Design the tube of a short air cylinder that drives a portable bench press. An 80 mm piston with an O-ring and a PTFE guide band runs 20 mm in it, up to 25 times a minute, in oiled air at 0.5 to 0.7 MPa. The leak test is at 0.8 MPa. Two end covers stand 49 mm apart, face to face. Each enters the tube by 5 mm with a spigot of 79.9 mm that carries a 2 mm O-ring. Four M6 tie screws clamp the covers together outside the tube, with their axes 47 mm from the cylinder's axis. An air tube of 7.9 mm diameter passes at 48 mm. The press is carried by hand, so mass counts. Yearly need: 1,000.

Low mass and a smooth running surface point to 6061-T6 tube, turned, honed to 80 mm and hard anodised. The hard layer takes the wear of seal and guide band.

The tie screws leave a radius of 44 mm free, so the outside is 87 mm and clears them by 0.5 mm. The wall is then 3.5 mm. At 0.8 MPa the hoop stress is 0.8 × 80 / (2 × 3.5) = 9 MPa, so pressure does not set the wall. It also gives the covers a firm ring to clamp on.

The length is 49 mm with flat ends. Each bore end opens over 1 mm at 30° to the axis, so the O-rings of covers and piston slide in without being cut. There are no ports or threads in the wall, and the part stays a plain turned ring.

The part in CadQuery (millimetres):

```python
"""Barrel."""

from math import radians, tan
import cadquery as cq

LEAD_IN, LEAD_ANGLE = 1, 30  # where the O-rings enter, at both ends
LEAD_RISE = LEAD_IN * tan(radians(LEAD_ANGLE))
HOOD_REAR = 122
BORE = 80
BARREL_D = 87
COVER_FRONT, FRONT_COVER_T, REAR_COVER_T = 31, 18, 24
BARREL_FRONT, BARREL_REAR = COVER_FRONT + FRONT_COVER_T, HOOD_REAR - REAR_COVER_T
BARREL_L = BARREL_REAR - BARREL_FRONT

mouth = BORE / 2 + LEAD_RISE
result = (
    cq.Workplane("XZ")
    .polyline([
        (mouth, 0),
        (BARREL_D / 2, 0),
        (BARREL_D / 2, BARREL_L),
        (mouth, BARREL_L),
        (BORE / 2, BARREL_L - LEAD_IN),
        (BORE / 2, LEAD_IN),
    ])
    .close()
    .revolve(360, (0, 0, 0), (0, 1, 0))
)
```
